- Carries a network plug and eight spring contacts inside a zinc jack. Millimetres from the jack's mouth (y) and the plug's floor (z = 0).
- Plug: 11.68 wide, slides in on the floor and stops at y 7.9.
- Zinc below: 1.45 under the floor at the mouth, 1.05 under it from y 7.9. Side rails 10.9 apart at the mouth and 10.7 at y 10, up to z -0.65.
- Board: front edge y 10.9, top at z 1.45, 1.0 thick; open notches 1.0 wide at x ±4.45, y 13.7.
- Contacts: 0.46 x 0.3, pitch 1.02. They lie on the board from y 11.4 to 15.1, loop back overhead, and slope down to end at y 1.7, z -0.4. A plug presses the ends lower.
- Contacts to zinc: 1500 V rms. The whole goes through reflow soldering.
- 200,000 a year.

Reflow heat rules out the common plastics, so I take PPS with 40% glass. It is moulded over the flat contact frame, which fixes the pitch without threading eight leads by hand.

A bar 1.9 mm long holds the contacts' roots on the board. Two cheeks, 1.1 mm thick, join it to the floor in front. Two 0.9 mm pegs drop through the board's notches and are heat staked to 1.6 mm heads below, so the solder joints don't carry the plug's push.

The floor is 10.6 mm wide and centres itself between the rails with 0.05 to 0.15 mm a side; its lower edges are chamfered to find them.

Each contact's end runs in a slit 0.56 mm wide and 0.8 deep. That leaves 0.05 mm a side, and 0.46 mm of wall to the next slit. Below the slits about 0.6 mm of PPS separates the contacts from the zinc.

The part in CadQuery (millimetres):

```python
"""Jack insert. y runs from the jack's mouth; the plug's floor lies at z = 4.25, so heights here are 4.25 more than in the brief."""

from math import radians, tan
import cadquery as cq

CARD_T = 1.0
CARD_RISE = 2.25
JACK_H = 6.85
PITCH = 1.02
WAYS = 8
CATCH_Y = 1.8
PLUG_ROOM = 6.1
TAIL_Z = 2.45
CEILING = 11.1
INSERT_Z = CEILING - JACK_H
CORNER_R = 0.3
GAP = 0.05
JACK_DRAFT = 0.6
FLOOR = 3.2
SILL = 2.8
BOARD_Z = TAIL_Z + CARD_RISE
PLUG_Y = CATCH_Y + PLUG_ROOM
INSERT_W, INSERT_Y, SLIT_W, SLIT_Y, SLIT_Z = 10.6, 0.3, 0.56, 1.2, 3.45
INSERT_END, SET_BACK, CHEEK_W, ANCHOR_Y, ANCHOR_Z = 10, 0.3, 1.1, (12.7, 14.6), (6.6, 7.2)
PEG_D, PEG_X, PEG_Y, STAKE_D, STAKE_H = 0.9, 4.45, 13.7, 1.6, 0.35
CONTACT_W = 0.46
CONTACT_T = 0.3
CONTACT_XS = [PITCH * ((WAYS - 1) / 2 - i) for i in range(WAYS)]
BOARD_TOP = BOARD_Z + CARD_T


def slope(angle):
    return tan(radians(angle))


staked = True

half, heel, step_y, front = INSERT_W / 2, FLOOR + GAP, PLUG_Y - SET_BACK, PLUG_Y + SET_BACK
sole = [(y, SILL + y * slope(JACK_DRAFT)) for y in (INSERT_Y, step_y)]

# Floor for the plug, chamfered to drop between the rails, with a slit for each contact's end
insert = (
    cq.Workplane("YZ")
    .polyline([*sole, (step_y, heel), (INSERT_END, heel), (INSERT_END, INSERT_Z), (INSERT_Y, INSERT_Z)])
    .close()
    .extrude(half, both=True)
    .edges("|X and >Z and <Y")
    .fillet(CORNER_R)
    .edges()
    .filter(lambda e: abs(e.Center().x) > half - GAP and e.Center().z < heel + GAP and e.Length() > 1)
    .chamfer(CORNER_R)
)
slit = (
    cq.Workplane("YZ")
    .polyline([(SLIT_Y, SLIT_Z), (PLUG_Y - 3.5, SLIT_Z), (PLUG_Y - 1, INSERT_Z), (SLIT_Y, INSERT_Z)])
    .close()
    .extrude(SLIT_W / 2, both=True)
)
for x in CONTACT_XS:
    insert = insert.cut(slit.translate((x, 0, 0)))

# Behind the body's plug stop, two cheeks carry the bar that is moulded over the contacts' roots and lies on the board
cheek = (
    cq.Workplane("YZ")
    .workplane(offset=half - CHEEK_W)
    .polyline([(front, INSERT_Z), (INSERT_END, INSERT_Z), (INSERT_END, BOARD_TOP), (ANCHOR_Y[1], BOARD_TOP),
               (ANCHOR_Y[1], ANCHOR_Z[1]), (front + GAP, ANCHOR_Z[1])])
    .close()
    .extrude(CHEEK_W)
)
bar = (
    cq.Workplane("YZ")
    .polyline([(ANCHOR_Y[0], BOARD_TOP), (ANCHOR_Y[1], BOARD_TOP), (ANCHOR_Y[1], ANCHOR_Z[1]), (ANCHOR_Y[0], ANCHOR_Z[0])])
    .close()
    .extrude(half, both=True)
)
contacts = (
    cq.Workplane("XY", origin=(0, sum(ANCHOR_Y) / 2, BOARD_TOP))
    .pushPoints([(x, 0) for x in CONTACT_XS])
    .rect(CONTACT_W, ANCHOR_Y[1] - ANCHOR_Y[0])
    .extrude(CONTACT_T)
)
insert = insert.union(cheek).union(cheek.mirror("YZ")).union(bar).cut(contacts)

# Pegs, heat staked under the board
head_d = STAKE_D if staked else PEG_D
peg_points = [(s * PEG_X, PEG_Y) for s in (1, -1)]
pegs = (
    cq.Workplane("XY", origin=(0, 0, BOARD_TOP))
    .pushPoints(peg_points)
    .circle(PEG_D / 2)
    .extrude(-CARD_T)
)
heads = (
    cq.Workplane("XY", origin=(0, 0, BOARD_Z))
    .pushPoints(peg_points)
    .circle(head_d / 2)
    .extrude(-STAKE_H * (STAKE_D / head_d) ** 2)
)

result = insert.union(pegs).union(heads)
```
